- A removable pivot used at four places in a cleaning robot: a lifting actuator's fork, both ends of a gas strut, and a small gauge wheel.
- Datum: the outer face of the first fork cheek. The second cheek's outer face is 20 mm further on, at all four places.
- Bores: 6.05 mm at the tightest. The widest is a slot, 6.4 mm across, in the part that the actuator lifts.
- Motion: slow swinging, except at the gauge wheel, which rolls on the pin.
- Worst load: 350 N across the gauge wheel's pin, midway between two arms whose middles are 17 mm apart.
- Dealers must be able to take it out with hand tools and put it back.
- Dust, no lubrication.
- 6,000 a year.

The tightest bore sets the diameter: 5.95 mm leaves 0.1 mm to turn in. In bending, 350 x 17 / 4 = 1,490 Nmm on a section modulus of 20.7 mm³ gives 72 MPa, which 303 stainless carries easily. It also machines freely and needs no plating that would wear off under the wheel.

A head 11 mm across and 2.5 mm thick bears on the first cheek. The groove starts at 20.6 mm, so the parts keep 0.6 mm of end play and don't bind. It is 5 mm in diameter and 0.8 mm wide, for a standard 0.7 mm retaining clip that a screwdriver removes.

Beyond the groove, 2 mm of pin remains, with a chamfered tip to find the holes. Head, shank, groove and tip share one axis, so the pin is turned and parted off in one set-up.

CAD program (FreeCAD, mm):

```python
"""Clevis pin."""

import FreeCAD as App
import Part
from FreeCAD import Vector

HANGER_T = 3
HANGER_INSIDE = 28
PIVOT_D = 10
PIN_PLAY = 0.6
PINS = {"pivot": (PIVOT_D, HANGER_INSIDE + 2 * HANGER_T, 8, 1), "clevis": (6, 20, 5, 0.7), "hinge": (6, 8, 5, 0.7)}  # d, grip, DIN 6799 groove and clip


def turned(profile):
    """Revolves a profile of (radius, z) about z."""
    points = [Vector(r, 0, z) for r, z in profile]
    face = Part.Face(Part.makePolygon(points + points[:1]))
    return face.revolve(Vector(0, 0, 0), Vector(0, 0, 1), 360)


def pin_profile(which):
    """Radius and z along a headed pin, from its tip; the head bears on z = 0."""
    d, grip, groove, clip = PINS[which]
    r, start = d / 2 - 0.025, grip + PIN_PLAY
    end = start + clip + 0.1
    return [(r - 0.5, end + 2), (r, end + 1.5), (r, end), (groove / 2, end), (groove / 2, start), (r, start), (r, 0), (r + 2.5, 0), (r + 2.5, -2.5)]


which = "clevis"

profile = pin_profile(which)
piece = turned([(0, profile[0][1]), *profile, (0, profile[-1][1])])

result = piece
Part.show(result)
```
